The hub carries a track's drive sprocket on its splined shaft. Use the sprocket's mid-plane as zero, outboard positive.

- Sprocket: aluminium, 12 mm thick, bore 75.1 mm, with four M12 bolts on a 137 mm circle. The bolts come from the inboard side.
- Shaft: 45 mm, involute spline of module 1.5 with 28 teeth, 20 degrees. The teeth reach from inboard out to +6 mm.
- The shaft's shoulder is at +22 mm, and a circlip bears at −22 mm.
- A fixed bearing housing, 100 mm across, begins at +24 mm.

Torque is 800 N m in steady work and 1,100 N m at peak, in both directions. The sprocket must come off without disturbing the spline's fit. Mud and water get in. We need ten a year.

Shoulder and circlip fix the length at 44. A 75 mm body pilots the sprocket in its 75.1 bore, and a flange seats against its outboard face.

The flange is 165 across and 12 thick, with four tapped M12 holes. The sprocket then unbolts from the inboard side, with no nuts to hold. At peak, each bolt's share is 1,100 / 0.0685 / 4 = 4.0 kN, which the friction of a tight M12 joint can carry.

The spline engages over 28. With 28 teeth about 2.7 deep, 1,100 N m presses them at 25 MPa if all share, or 50 if half do. C45 takes that without hardening; aluminium teeth would wear under the reversals, so the hub is a separate steel part.

It is turned and bored to 39.5, drilled and tapped, then broached right through, which needs no relief groove. Zinc plating keeps rust off.

CAD program (CadQuery, mm):

```python
"""Sprocket hub."""

import math
import cadquery as cq


def toward(point, length, angle):
    return point[0] + length * math.cos(math.radians(angle)), point[1] + length * math.sin(math.radians(angle))


def ring(radius, count, first=0):
    return [toward((0, 0), radius, first + 360 * k / count) for k in range(count)]


SPROCKET_T = 12
SPROCKET_BOLTS = ring(137 / 2, 4, 45)
HUB_D = 45
HUB_HALF = 22
SPLINE_MODULE = 1.5
SPLINE_TEETH = 28
SPLINE_ANGLE = 20

HUB_FLANGE = (SPROCKET_T / 2, 18)
SPLINE_R, SPLINE_BORE = SPLINE_MODULE * SPLINE_TEETH / 2, 39.5


def spline_teeth(root, tip, thickness):
    """For each tooth of the spline, seven points: up one involute flank, over the tip and down the other."""
    base = SPLINE_R * math.cos(math.radians(SPLINE_ANGLE))

    def involute(radius):
        angle = math.acos(min(1, base / radius))
        return math.tan(angle) - angle

    flank = [(r, math.degrees(thickness / 2 / SPLINE_R + involute(SPLINE_R) - involute(r))) for r in (root, SPLINE_R, tip)]
    tooth = [(r, -half) for r, half in flank] + [(tip, 0)] + flank[::-1]
    return [[toward((0, 0), r, angle + 360 * k / SPLINE_TEETH) for r, angle in tooth] for k in range(SPLINE_TEETH)]


HUB_SPLINE = spline_teeth(SPLINE_BORE / 2 - 0.05, HUB_D / 2 + 0.04, math.pi * SPLINE_MODULE / 2)

broach = cq.Workplane("XY", origin=(0, 0, -HUB_HALF)).moveTo(*HUB_SPLINE[0][0])
for tooth, following in zip(HUB_SPLINE, HUB_SPLINE[1:] + HUB_SPLINE[:1]):
    broach = (
        broach.threePointArc(tooth[1], tooth[2])
        .threePointArc(tooth[3], tooth[4])
        .threePointArc(tooth[5], tooth[6])
    )
    if following is not HUB_SPLINE[0]:
        broach = broach.lineTo(*following[0])
broach = broach.close().extrude(2 * HUB_HALF)

flange = (
    cq.Workplane("XY", origin=(0, 0, HUB_FLANGE[0]))
    .circle(165 / 2)
    .extrude(HUB_FLANGE[1] - HUB_FLANGE[0])
    .faces("<Z or >Z")
    .chamfer(1)
)

hub = (
    cq.Workplane("XY", origin=(0, 0, -HUB_HALF))
    .circle(75 / 2)
    .extrude(2 * HUB_HALF)
    .union(flange)
    .faces(">Z")
    .workplane(origin=(0, 0, 0))
    .hole(SPLINE_BORE)
    .faces("<Z or >Z")
    .chamfer(1)
    .cut(broach)
    .faces(">Z")
    .workplane(origin=(0, 0, 0))
    .pushPoints(SPROCKET_BOLTS)
    .hole(12)
)

result = hub
```
